A pallet wrapping robot steers by an arm that feels the load. The arm's vertical shaft must pass its turning on to a tie link, through a part fixed on the shaft's 39.5 mm collar. The link's M8 screw stands 68 mm from the shaft's axis and pulls with up to 420 N, in either direction. Below, the part runs on the flange of a plain bush; 9 mm above that flange the shoulder of a cross pin begins. The robot works in dusty warehouses, and 200 are built a year with one such part each.

With only 9 mm of height there is no room for a hub, so the lever is a flat plate of 8 mm, laser-cut from S355 and welded to the collar. Its hole is 39.7 mm, 0.2 mm more than the collar, to slide on. The weld is a 3 mm fillet on top only, as the underside runs on the bush. The cross pin's shoulder begins just 1 mm above the plate, so the weld leaves 20 mm of the collar's girth free under each end of the pin. The other 84 mm carry the link's 420 N x 68 mm at about 8 MPa.

The outline tapers from 56 mm round the collar to 24 mm at the link. That leaves 8 mm of steel round both holes. The stress is low: 30 mm from the axis the plate is 43 mm wide, and 420 N x 38 mm gives about 6.5 MPa there. The thickness is set by the thread instead. The link's M8 screw goes straight into the plate, and 8 mm holds over six turns, so nothing has to stand out below.

The model, in CadQuery:

```python
"""Feeler lever."""

import math
import cadquery as cq

SIDES = (-1, 1)  # right, left
SLIP = 0.2  # play of a part that is welded into a cut hole


def sin(angle):
    return math.sin(math.radians(angle))


def cos(angle):
    return math.cos(math.radians(angle))


def polar(centre, radius, angle):
    return centre[0] + radius * cos(angle), centre[1] + radius * sin(angle)


LEVER_T = 8
LEVER_R = 68
LEVER_END = 24
FEELER_COLLAR_D = 39.5


def lever(hub, length, end, angle=0):
    """The outline of a lever that tapers from its hub to its round end."""
    lean = math.degrees(math.acos((hub - end) / 2 / length))
    tip = polar((0, 0), length, angle)
    near, far = ([polar(c, d / 2, angle + s * lean) for s in SIDES] for c, d in (((0, 0), hub), (tip, end)))
    return (
        cq.Workplane("XY")
        .moveTo(*near[0])
        .threePointArc(polar((0, 0), hub / 2, angle + 180), near[1])
        .lineTo(*far[1])
        .threePointArc(polar(tip, end / 2, angle), far[0])
        .close()
    )


plate = (
    lever(56, LEVER_R, LEVER_END, 180)
    .extrude(LEVER_T)
    .faces(">Z")
    .workplane(origin=(0, 0, 0))
    .hole(FEELER_COLLAR_D + SLIP)
    .faces(">Z")
    .workplane(origin=(-LEVER_R, 0, 0))
    .hole(8)
)

result = plate
```
